Dealers unload this truck by crane, from a lifting eye on each mast column. We need the piece that joins an eye to its mast rail.

Measure outward from the rail's flat back, which is vertical and ends at the rail's top. The eye is a plate 12.7 mm thick and 64 mm wide. It stands parallel to that back with its middle 22 mm out, and its foot is level with the rail's top. A cover sheet hangs 44 mm out. A 28 mm cylinder rod rises 22 mm out, with its axis 56 mm in front of the eye's middle, and must stay free.

The truck weighs 780 kg. Slings can run uneven, so let one eye take it all: 7.65 kN. There are two per truck, 800 a year.

The pull acts 22 mm out from the rail, so this is a short bracket with 7.65 x 22 = 168 N m at its root. I make it a solid block of 25.4 mm S235 plate, laser cut and welded to the rail's back. The thickness sets the welds above and below 25 mm apart, so the moment pulls on the lower one with 6.6 kN. The block itself sees 23 MPa.

It is 68 mm long, 2 mm more than the eye at each end. That puts its front edge 8 mm from the rod. It reaches 43 mm out, just inside the cover.

CAD program (FreeCAD, mm):

```python
"""Column cap. x runs outward, with the rail's back at x = -21.5; the front edge is y = 0, and the rail's top is level with z = 25.4."""

import FreeCAD as App
import Part
from FreeCAD import Vector

T25 = 25.4
BODY_HALF = 404
OUTER_X = 358
EYE_W = 64

w = BODY_HALF - 3 - OUTER_X
length = EYE_W + 4
t = T25

result = Part.makeBox(w, length, t, Vector(-w / 2, 0, 0))
Part.show(result)
```
